The front wall of a small walking robot's torso. It carries two hip servos behind it and the battery before it. Datum: midway between the hip axes, x across, z up, in mm.

- Hip servos: axes at x ±33, z 0; each has M2 threads at z 21 (7 either side of its axis) and z 28. A 20 mm horn turns in front of each.
- Side walls: M3 threads at x ±52, z 46 and 84.
- A head support rests on the top edge at z 92.
- Battery: 86 × 34 × 17.5, 112 g, lying across at z 48 on 2 mm foam, with 2 mm foam at its ends and a 12 × 1 strap. It must not slide out sideways in a fall.
- Chest cover: inner face 25 in front, on M2 posts at (±37.5, 85) and (0, 22). It takes 50 N and needs backing near its sides.
- A supply connector, 15.5 × 8.1, passes through at (−5, 76).
- Hip stall torque: 1.7 N m.
- 1,000 a year.

Most of this piece is a flat wall with holes, so I laser-cut it from 1 mm 5052-H32 and coat it. It is 116 mm wide and ends at z 92, where the head support rests.

The battery needs end stops and the cover needs props. One feature does both: two 20 mm wide tabs are cut from the sheet behind the battery and bent up. Their inner faces stand at x ±45, which is half the battery plus its foam. They rise 25 mm from the front face and so reach the cover. No extra pieces or screws are needed, and the windows they leave are in metal that carries little. Rounded 3 mm reliefs at each side keep the bends from tearing.

Two 14 × 2 mm slots at z 30.5 and 65.5 pass the strap close to the battery's long edges. Notches of 12 mm radius clear the hip horns. The connector gets a 22 × 14 mm slot, which leaves 20 × 12 mm inside a rubber grommet.

The part in build123d (millimetres):

```python
"""Front plate. The battery lies on it between two stops, which are bent up out of it.
Drawn lying down: y here is the brief's z, and z points forward from the plate's rear face."""

import math
from build123d import *

T = 1  # thickness of every frame piece
BEND_R = 1  # inside radius of every bend
CORNER = T + BEND_R  # from a square bend's outer face to where the flat begins
M2_CLEAR, M3_CLEAR = 2.4, 3.4
MOUNT_AT = 21
BOLT_R = 7
MOUNT_HOLES = [(MOUNT_AT, BOLT_R), (MOUNT_AT, -BOLT_R), (MOUNT_AT + BOLT_R, 0)]
SPARE_D = 2
HIP_X = 33
TORSO_TOP, TORSO_HALF, WAIST_Z = 93, 58, 38
TORSO_FLANK = [(43, 5), (50, 33)]
HIP_NOTCH_R, HIP_SLOT_W, HIP_SLOT_TOP, HIP_SPARE = 12, 7, 24.5, (7.5, 13)
TONGUE, TONGUE_HOLE, TONGUE_HOLE_D = [(18, -7), (22, 2)], (10, -1.5), 3
FRAME_SCREW_X, FRAME_SCREWS_Z = 52, (46, 84)
LEAD_WINDOW_AT, LEAD_WINDOW = (-5, 76), (22, 14)  # wide enough for the supply connector inside its grommet
CHEST_GAP = 25  # leaves 3.5 over the battery's strap, for swelling and for the cover's give
CHEST_POSTS = [(37.5, 85), (-37.5, 85), (0, 22)]
BATTERY, BATTERY_Z = (86, 34, 17.5), 48  # its protection board lies across the end that the leads leave
PAD_T = 2  # foam that keeps the pouch off the plate and the stops
STOP_X, STOP_W, STOP_RELIEF = BATTERY[0] / 2 + PAD_T, 20, 3  # two tabs of the front plate stop the battery's ends and prop the chest cover
STRAP_W = 12
STRAP_T = 1
X = Vector(1, 0, 0)
Z = Vector(0, 0, 1)


def edge_at(origin, outward):
    """The plane of a flat's edge on z = 0: x runs along the edge and y points out of the sheet."""
    return Plane(origin, x_dir=Vector(outward).cross(Z), z_dir=Z)


def bend_axis(edge, angle):
    return Axis(edge.from_local_coords((0, 0, T + BEND_R if angle > 0 else -BEND_R)), edge.x_dir * math.copysign(1, angle))


def flange(edge, angle=90):
    """The plane of the flange that is bent up (down, if negative) from that edge."""
    hinge = bend_axis(edge, angle)
    turn = Axis((0, 0, 0), hinge.direction)
    return Plane(hinge.position + (edge.origin - hinge.position).rotate(turn, abs(angle)), x_dir=edge.x_dir, z_dir=edge.z_dir.rotate(turn, abs(angle)))


def bend(edge, spans, angle=90):
    """Bends the sheet over the spans of that edge, and gives the plane on which its flange is sketched."""
    for start, end in spans:
        with BuildSketch(Plane(edge.origin, x_dir=edge.x_dir, z_dir=-edge.y_dir)) as section:
            with Locations((start, 0)):
                Rectangle(end - start, T, align=Align.MIN)
        revolve(section.sketch, bend_axis(edge, angle), abs(angle))
    return flange(edge, angle)


def outline(points, radii=None, mode=Mode.ADD):
    """A polygon in the open sketch; radii rounds the corners of those numbers."""
    with BuildSketch(mode=Mode.PRIVATE) as shape:
        turn = sum(a[0] * b[1] - a[1] * b[0] for a, b in zip(points, [*points[1:], points[0]]))
        Polygon(*(points if turn > 0 else points[::-1]), align=None)
        for corner, radius in (radii or {}).items():
            fillet(shape.vertices().sort_by_distance((*points[corner], 0))[0], radius)
    add(shape.sketch, mode=mode)


def both_sides(half):
    """The points of a right half, followed by their mirror images."""
    return [*half, *[(-x, y) for x, y in reversed(half) if x]]


def holes(points, diameter):
    with Locations(*points):
        Circle(diameter / 2, mode=Mode.SUBTRACT)


def opening(size, grow=0):
    """The outline of a cable opening: a slot of that size in x and y."""
    with BuildSketch(mode=Mode.PRIVATE) as shape:
        SlotOverall(max(size) + 2 * grow, min(size) + 2 * grow, rotation=90 if size[1] > size[0] else 0)
    return shape.sketch


LEAD_OPENING = opening(LEAD_WINDOW)


def torso_plate_outline():
    """The outline, the hip servos' seats, the side walls' screw holes and the supply connector's window."""
    with BuildSketch() as plate:
        outline(both_sides([*TONGUE, *TORSO_FLANK, (TORSO_HALF, WAIST_Z), (TORSO_HALF, TORSO_TOP - T)]), {0: 1, 3: 3, 4: 2, 5: 2, 6: 2, 7: 2, 8: 3, 11: 1})
        for side in (1, -1):
            holes([(side * HIP_X, 0)], 2 * HIP_NOTCH_R)
            with Locations((side * HIP_X, 0)):
                RectangleRounded(HIP_SLOT_W, 2 * HIP_SLOT_TOP, 1, mode=Mode.SUBTRACT)
            holes([(side * HIP_X + b, a) for a, b in MOUNT_HOLES], M2_CLEAR)
            holes([(side * HIP_X + way * HIP_SPARE[0], HIP_SPARE[1]) for way in (1, -1)], SPARE_D)
            holes([(side * TONGUE_HOLE[0], TONGUE_HOLE[1])], TONGUE_HOLE_D)
            holes([(side * FRAME_SCREW_X, z) for z in FRAME_SCREWS_Z], M3_CLEAR)
        with Locations(LEAD_WINDOW_AT):
            add(LEAD_OPENING, mode=Mode.SUBTRACT)
    return plate.sketch


root, window = STOP_X + CORNER, CHEST_GAP + CORNER + T
with BuildPart() as plate:
    with BuildSketch():
        add(torso_plate_outline())
        holes(CHEST_POSTS, M2_CLEAR)
        with Locations(*[(0, BATTERY_Z + side * (BATTERY[1] + STRAP_T) / 2) for side in (1, -1)]):  # for the battery strap
            RectangleRounded(STRAP_W + 2, STRAP_T + 1, 0.5, mode=Mode.SUBTRACT)
        for side in (1, -1):
            with Locations((side * (root - window / 2), BATTERY_Z)):
                Rectangle(window, STOP_W, mode=Mode.SUBTRACT)
            with Locations((side * (root - (window - T) / 2), BATTERY_Z)), GridLocations(0, STOP_W + STOP_RELIEF, 1, 2):
                RectangleRounded(window + T, STOP_RELIEF, T, mode=Mode.SUBTRACT)
    extrude(amount=T)
    for side in (1, -1):
        with BuildSketch(bend(edge_at((side * root, BATTERY_Z), -side * X), [(-STOP_W / 2, STOP_W / 2)])):
            outline(both_sides([(STOP_W / 2, 0), (STOP_W / 2, CHEST_GAP - BEND_R)]), {1: 2, 2: 2})
        extrude(amount=T)

result = plate.part
```
